Design the pylon joining a drone's left boom to its wing. Datum: the boom's axis and the front bolt; the second bolt is 150 mm aft. The wing slopes down 2° aft, its underside 21 mm above the axis at both bolts. Its leading edge is 45 mm ahead of datum, 34 mm up; its trailing edge is 221 mm behind. Two girders run along the boom, 14 to 18 mm either side of the axis, with tops 14 mm up. An 8 mm dowel, square to the wing, enters from below at each bolt, an M5 that screws into it; it reaches 9.5 mm into the wing and is 19 mm long under its 12 mm hexagon head, which is 2.5 mm thick. A 24 × 12 mm connector, lengthwise, faces up 102 mm aft and 18.5 mm above the axis, with screws 31 mm apart in ears that rest 4.3 mm below its face, and its cables go down into the boom. One bolt sees up to 165 N of push while the other sees 115 N of pull. The boom is 52 mm wide and its top is 27 mm above the axis; its skin is cut out round the pylon. 150 a year, outdoors.

The pylon meets a curved wing above, two girders below, and the airstream in front. Sintered PA12 makes that shape in one piece, hollow but for its pads and the top of its nose, which is solid and up to 11 mm thick, and paint protects it.

It is 43 mm wide, within the boom, with side walls of 1.6 mm. Slots 4.3 mm wide let it straddle both girders, and at its pads it is bonded 6 mm down their sides; between the pads its walls stand 1.9 mm clear of them. The top is cut to the wing's underside. A rounded nose begins about 100 mm ahead of the front bolt and rises to fair in the leading edge.

The loads enter at two solid pads, 17 mm long and 42 mm wide. Each has an 8.3 mm hole square to the wing and a hexagonal pocket that stops the dowel turning. A pull of 115 N on about 63 mm² under its head, inside which the hole is chamfered, is 1.8 MPa. Tightening the bolt loads the same face more: 0.5 N m on an M5 pulls about 500 N, or 8 MPa. That is enough to keep the joint closed, even if creep of the PA12 takes half of it, and the bolts must be tightened no further, as the usual torque for a steel joint would crush the PA12. Bolts as lightly tightened as this can shake loose, so they go in with medium-strength thread locker. Two smaller pads take the connector's screws. The middle is open, 32 mm wide, for the cables.

The part in CadQuery (millimetres):

```python
"""Left saddle."""

import math
import cadquery as cq

SEAM = 0.08  # half the glue line between two shells
UPPER, LOWER = 1, -1
THIN_PLY = 2
PLAY = 0.3  # of a bonded seat in a cut or sintered piece
PILOT = 1.75  # for the 2.2 tapping screws
WING_ROWS = [(100, 0), (463, 45), (845, 102), (998, 136), (1112, 174), (1181, 210), (1227, 251), (1251, 308)]
ROOT_X = 100
ROOT_CHORD, TRAIL_SWEEP, TRAIL_EDGE = 294, 1.85, 1.6
WING_THICKNESS, WING_CAMBER = 0.12, 0.02  # NACA 2412
WING = cq.Location((0, 363, 269), (1, 0, 0), -2)
CONNECTOR = (24, 12, 8)
EAR_PITCH, EAR_WIDE, EAR_Z = 31, 7, (2.3, 4.3)  # by which each half is screwed in
BOOM_X = 407
BOOM_Z = 234
BOOM = cq.Location((BOOM_X, 0, BOOM_Z))
BOOM_SCREWS = [(84, 15.5, 30), (234, 10, 20)]  # chordwise place, height of the head's seat, length
DOWEL_D, DOWEL_LENGTH, DOWEL_HEAD, DOWEL_TOPS = 8, 19, (12, 2.5), (-2, 4)  # each boom screw goes into one
BOOM_PLUG_AT = 186
BOOM_PLUG_LEVEL = -10
SADDLE_Y, SADDLE_HALF, SADDLE_NOSE, SADDLE_FLOOR = (346, 672), 21.5, 50, 8
KEEL_X = 17
KEEL_TOP = 14
CAP = (2, 5)
Z = cq.Vector(0, 0, 1)
FAR = 2000


def cos(degrees):
    return math.cos(math.radians(degrees))


def tan(degrees):
    return math.tan(math.radians(degrees))


def steps(start, end, count):
    return [start + (end - start) * k / count for k in range(count + 1)]


def about(middle, width):
    return middle - width / 2, middle + width / 2


def block(xs, ys, zs):
    size = [abs(b - a) for a, b in (xs, ys, zs)]
    return cq.Workplane("XY", origin=(min(xs), min(ys), min(zs))).box(*size, centered=False)


def bore(start, way, d, length, lead):
    """A hole, with a lead-in chamfer at its mouth."""
    start = cq.Vector(*start)
    hole = cq.Solid.makeCylinder(d / 2, length, start, way)
    return cq.Workplane(obj=hole).union(cq.Solid.makeCone(d / 2 + lead, d / 2, lead, start, way))


def faired(rows, at, scale):
    """The sizes between the rows, on curves that never overshoot; scale opens out the blunt end."""
    knots, x = [scale(r[0]) for r in rows], scale(at)
    k = min(max(sum(knot <= x for knot in knots) - 1, 0), len(rows) - 2)
    span = knots[k + 1] - knots[k]
    t, sizes = (x - knots[k]) / span, []
    for column in list(zip(*rows))[1:]:
        rates = [(column[i + 1] - column[i]) / (knots[i + 1] - knots[i]) for i in (max(k - 1, 0), k, min(k + 1, len(rows) - 2))]
        p, q = (2 * a * b / (a + b) if a * b > 0 else 0 for a, b in zip(rates, rates[1:]))
        sizes.append((1 - t) ** 2 * ((1 + 2 * t) * column[k] + t * span * p) + t * t * ((3 - 2 * t) * column[k + 1] + (t - 1) * span * q))
    return sizes


def naca(u, thickness, camber=0, side=UPPER):
    """Distance of a four-digit aerofoil's surface from its chord, in chords."""
    half = 5 * thickness * (0.2969 * math.sqrt(u) - 0.126 * u - 0.3516 * u**2 + 0.2843 * u**3 - 0.1036 * u**4)
    return half + side * camber * (1 - ((u - 0.4) / (0.4 if u < 0.4 else 0.6)) ** 2)


def leading_edge(x):
    return faired(WING_ROWS, x, lambda v: -math.sqrt(max(WING_ROWS[-1][0] - v, 0)))[0]


def trailing_edge(x):
    return ROOT_CHORD + (x - ROOT_X) * tan(TRAIL_SWEEP)


def wing_point(side, x, t):
    """A point (y, z) of the wing; t runs from the leading edge (0) to the trailing edge (1)."""
    nose, u = leading_edge(x), t * t
    chord = trailing_edge(x) - nose
    return nose + u * chord, side * (SEAM + chord * naca(u, WING_THICKNESS, WING_CAMBER, side) + (TRAIL_EDGE / 2 - SEAM) * u)


def underside(x):
    """The wing's lower surface at x, closed by straight lines above it."""
    run = [wing_point(LOWER, x, t) for t in steps(0, 1, 20)]
    (nose_y, nose_z), (tail_y, tail_z) = run[0], run[-1]
    return (
        cq.Workplane("YZ", origin=(x, 0, 0))
        .spline(run, parameters=list(range(len(run))))
        .lineTo(tail_y + 0.5, tail_z + 20)
        .lineTo(nose_y, nose_z + 20)
        .close()
    )


def spot(place, *point):
    return (place * cq.Location(point)).toTuple()[0]


def connector_seat(toward):
    """Pockets and pilot holes for a connector half that lies toward +z or -z of its place."""
    seat = block(about(0, CONNECTOR[0] + 2 * PLAY), about(0, CONNECTOR[1] + 2 * PLAY), about(0, 24))
    seat = seat.union(block(about(0, EAR_PITCH + EAR_WIDE + 2 * PLAY), about(0, EAR_WIDE + 2 * PLAY), (-toward * 12, toward * EAR_Z[1])))
    for x in about(0, EAR_PITCH):
        seat = seat.union(bore((x, 0, toward * EAR_Z[1]), Z * toward, PILOT, 5.5, 0.3))
    return seat


BOOM_PLUG = cq.Location((BOOM_X, BOOM_PLUG_AT, BOOM_PLUG_LEVEL), (0, 0, 1), 90)


def saddle_plan(z, grow=0, setback=0):
    half, shoulder = SADDLE_HALF + grow, SADDLE_Y[0] + SADDLE_NOSE
    aft, radius = SADDLE_Y[1] + grow, 4 + grow
    return (
        cq.Workplane("XY", origin=(0, 0, z))
        .spline([(-half, shoulder), (0, SADDLE_Y[0] - grow + setback), (half, shoulder)], tangents=[(0, -1), (0, 1)])
        .lineTo(half, aft - radius)
        .tangentArcPoint((-radius, radius))
        .lineTo(-half + radius, aft)
        .tangentArcPoint((-radius, -radius))
        .close()
    )


KEEL_INSIDE, KEEL_OUTSIDE = about(KEEL_X, THIN_PLY)
CAP_INSIDE = KEEL_INSIDE - CAP[0]


def make_left_saddle():
    """The pylon between boom and wing.

    x and z are measured from the boom's axis, and y runs aft; the front bolt crosses the axis at y = 446.
    """
    wing = BOOM.inverse * WING
    plans = [saddle_plan(*plan).val() for plan in ((SADDLE_FLOOR, 0, 0), (26, 0, 0), (30, -0.5, 12), (38, -2, 24))]
    saddle = cq.Workplane(obj=cq.Solid.makeLoft(plans, True))
    saddle = saddle.cut(saddle_plan(SADDLE_FLOOR, -1.6).extrude(16))
    window = block(about(0, 2 * KEEL_INSIDE), (SADDLE_Y[0] + 62, SADDLE_Y[1] - 12), (SADDLE_FLOOR, SADDLE_FLOOR + 40))
    saddle = saddle.cut(window.edges("|Z").fillet(4))

    for y, length in [(at, DOWEL_HEAD[0] + 5) for at, _, _ in BOOM_SCREWS] + [(at, 10) for at in about(BOOM_PLUG_AT, EAR_PITCH + 2)]:
        saddle = saddle.union(block(about(0, 2 * SADDLE_HALF - 1), about(spot(wing, 0, y, -15)[1], length), (SADDLE_FLOOR, 26)))
    for side in (1, -1):
        saddle = saddle.cut(block((side * (CAP_INSIDE - PLAY / 2), side * (KEEL_OUTSIDE + PLAY / 2)), (0, FAR), (0, KEEL_TOP)))

    undersides = [underside(x).val() for x in steps(*about(BOOM_X, 60), 2)]
    saddle = saddle.cut(cq.Workplane(obj=cq.Solid.makeLoft(undersides).moved(wing)))
    saddle = saddle.cut(cq.Workplane(obj=block(about(BOOM_X, 60), about(0, FAR), (0.5, 40)).val().moved(wing)))
    saddle = saddle.cut(cq.Workplane(obj=connector_seat(-1).val().moved(wing * BOOM_PLUG)))

    for (y, _, _), top in zip(BOOM_SCREWS, DOWEL_TOPS):
        shoulder = (BOOM_X, y, top - DOWEL_LENGTH)
        head = cq.Workplane("XY", origin=shoulder).polygon(6, (DOWEL_HEAD[0] + PLAY) / cos(30)).extrude(-10)
        shank = bore(shoulder, Z, DOWEL_D + PLAY, DOWEL_LENGTH, 0.3)
        for tool in (head, shank):
            saddle = saddle.cut(cq.Workplane(obj=tool.val().moved(wing)))
    return saddle


result = make_left_saddle()
```
